Fingers alone must clamp and free the blade of a scraper plane, with up to 1.2 N m, by means of this screw. It runs in a 5/16-18 thread that starts 6.4 mm and ends 15.9 mm in front of the blade's face, and its tip pushes on hardened steel with about 1,070 N. The blade may be 0.1 mm thinner or 1.6 mm thicker than that datum assumes. A handle stands as near as 37 mm from the blade's face, and fingers need room between. Sweat and dust are normal; 2,000 a year.

Brass C360 turns quickly from bar, resists sweat and won't mark a hardened blade. The tip is chamfered to a flat 5.5 mm across, so 1,070 N presses with about 45 MPa.

The shank is 22.5 mm long. Tightened, the head stands 6.6 mm off the threaded part, which leaves travel for thinner blades and room for fingertips behind the rim. About 10 mm stays free in front where the handle is nearest, and 8 mm with the thickest blade. With the rim and the gap behind it, a fingertip still has over 20 mm. Next to the head a relief 3 mm long and 6 mm across gives the threading tool a run-out. This neck carries the torque, 28 MPa of shear at 1.2 N m.

The head is a rim 25 mm across and 5 mm thick. A groove splits its straight knurl into two bands, and the edges are chamfered 0.5 mm for the fingers.

The part in FreeCAD (millimetres):

```python
"""Clamp screw. The head stands on z = 0."""

from math import pi
import FreeCAD as App
import Part
from FreeCAD import Vector

ADJUST_D = 7.94
HEAD_D = 25
RIM = 5
RIM_CHAMFER = 0.5
GROOVE, GROOVE_DEPTH, KNURL_PITCH, KNURL_DEPTH = 1, 0.6, 1, 0.35
SCREW_LENGTH = 22.5
RELIEF_D, RELIEF_LENGTH, TIP_CHAMFER = 6, 3, 1.2


def banded_rim(d, z):
    """Half section of a rim with two knurled bands, from z up."""
    r, c = d / 2, RIM_CHAMFER
    groove = (z + (RIM - GROOVE) / 2, z + (RIM + GROOVE) / 2)
    return [(r - c, z), (r, z + c), (r, groove[0]), (r - GROOVE_DEPTH, groove[0]), (r - GROOVE_DEPTH, groove[1]), (r, groove[1]), (r, z + RIM - c), (r - c, z + RIM)]


def knurl(d, z):
    """Straight knurl across a rim, from z up."""
    root = Vector(d / 2 - KNURL_DEPTH, 0, z)
    outline = Part.makePolygon([root, root + Vector(0.4, -0.4, 0), root + Vector(0.4, 0.4, 0), root])
    tooth = Part.Face(outline).extrude(Vector(0, 0, RIM))
    count = round(pi * d / KNURL_PITCH)
    return [tooth.rotated(Vector(0, 0, 0), Vector(0, 0, 1), i * 360 / count) for i in range(count)]


r = ADJUST_D / 2
section = [(0, -SCREW_LENGTH), (r - TIP_CHAMFER, -SCREW_LENGTH), (r, TIP_CHAMFER - SCREW_LENGTH), (r, -RELIEF_LENGTH),
           (RELIEF_D / 2, -RELIEF_LENGTH), (RELIEF_D / 2, 0), *banded_rim(HEAD_D, 0), (0, RIM)]
outline = Part.makePolygon([Vector(x, 0, z) for x, z in section + section[:1]])
screw = Part.Face(outline).revolve(Vector(0, 0, 0), Vector(0, 0, 1), 360)
screw = screw.cut(knurl(HEAD_D, 0))

result = screw
Part.show(result)
```
